- Holds a robot arm's internal harness against the flat side of a casting, so that bending and twisting at one joint don't drag it along to the next.
- The harness lies flat here: ten leads and air tubes at one place, 23 × 10 mm, and eight at the other two, 18 × 9 mm, in a soft sponge sleeve with a 2.5 mm wall and 16 mm long.
- Fixing points: two M3 threads, 7 mm deep, 22.5 mm either side of the harness's middle.
- A cover closes over it. Everything must stay within 20 mm of the casting's face and within 60 mm of length.
- The harness moves slightly at every cycle for years, and must not be cut.
- 1,200 a year, three in each arm.

The harness should be gripped through its sponge, not pinched. The inside is therefore 26 × 12 mm. Round a 23 × 10 mm bundle that squeezes the 2.5 mm sponge to about 1.5 mm at the sides and 1 mm above and below. The smaller bundle is gripped only from above and below.

A hat-shaped strap does this in one piece of 1 mm steel sheet, laser cut and bent four times, with a 1 mm inside radius at each bend. It is zinc plated after tumbling, which takes the burrs off the edges. At 10 mm wide it is narrower than the 16 mm sleeve, so the sponge stands out 3 mm on each side and the leads never touch the steel edge.

The feet bring the length to 54 mm, with 3.4 mm holes at 22.5 mm from the middle. The strap is 13 mm high and the screw heads lie lower, on the feet, so the cover clears both.

The part in build123d (millimetres):

```python
"""Harness clamp."""

import math
from build123d import *

CLEARANCE = {3: 3.4, 4: 4.5, 5: 5.5, 6: 6.6, 8: 9, 10: 11}
CLAMP_T, CLAMP_W, CLAMP_ROOM, CLAMP_L, CLAMP_SCREWS = 1, 10, (26, 12), 54, [(-22.5, 0), (22.5, 0)]

half, high = CLAMP_ROOM[0] / 2, CLAMP_ROOM[1]
with BuildPart() as clamp:
    with BuildSketch(Plane.XZ) as hat:
        side = [(half, high), (half, 0), (CLAMP_L / 2, 0), (CLAMP_L / 2, CLAMP_T), (half + CLAMP_T, CLAMP_T), (half + CLAMP_T, high + CLAMP_T)]
        Polygon(*side, *[(-x, z) for x, z in side[::-1]], align=None)
        for radius, bends in ((CLAMP_T, (side[0], side[4])), (2 * CLAMP_T, (side[1], side[5]))):
            fillet([v for v in hat.vertices() if any(math.dist((abs(v.X), v.Y), bend) < 0.01 for bend in bends)], radius)
    extrude(amount=CLAMP_W / 2, both=True)
    with Locations(*CLAMP_SCREWS):
        Hole(CLEARANCE[3] / 2)

result = clamp.part
```
